Six slender links connect the arms of a fast picking robot to its tool platform. This part is the long middle of one link.

The link's ball centres are 685 mm apart. A turned end piece is welded to each end of your part, with its joint face 74 mm from the ball centre; the end pieces are made to your diameter and material. The load is 760 N, pull or push, along the line between the balls, which act as free pivots. We want a factor of at least 3 against buckling.

Every gram is accelerated at up to 10 g, so keep it light. The link works in the open above food and is washed with hot water, acid and alkali. No coating may flake off. We use 480 a year.

Push decides the section, and mass decides the material. A factor of 3 on 760 N asks for 2,280 N over 685 mm.

| Tube | Buckles at | Mass |
|---|---|---|
| Titanium 14 × 1.0 | 1,880 N | too weak |
| Titanium 12 × 1.5 | 1,510 N | too weak |
| Titanium 14 × 1.5 | 2,530 N | 143 g |
| Stainless 14 × 1.0 | 3,520 N | 175 g |

I take titanium grade 2, 14 × 1.5 mm. It is the lightest of these four that passes, needs no coating and resists the wash. Carbon fibre would be lighter, but needs glued ends and can shed fibres over food.

The part is drawn tube, sawn and faced to 685 − 2 × 74 = 537 mm. Both ends are square, because the two butt welds set the link's length and straightness. It has no holes, so once the end pieces are welded on, no water gets in.

The model, in CadQuery:

```python
"""Rod."""

import cadquery as cq

ROD_L = 685  # ball to ball
ROD_D = 14
ROD_WALL = 1.5
ROD_SEAM = 74

result = (
    cq.Workplane("XY", origin=(0, 0, ROD_SEAM))
    .circle(ROD_D / 2)
    .circle(ROD_D / 2 - ROD_WALL)
    .extrude(ROD_L - 2 * ROD_SEAM)
)
```
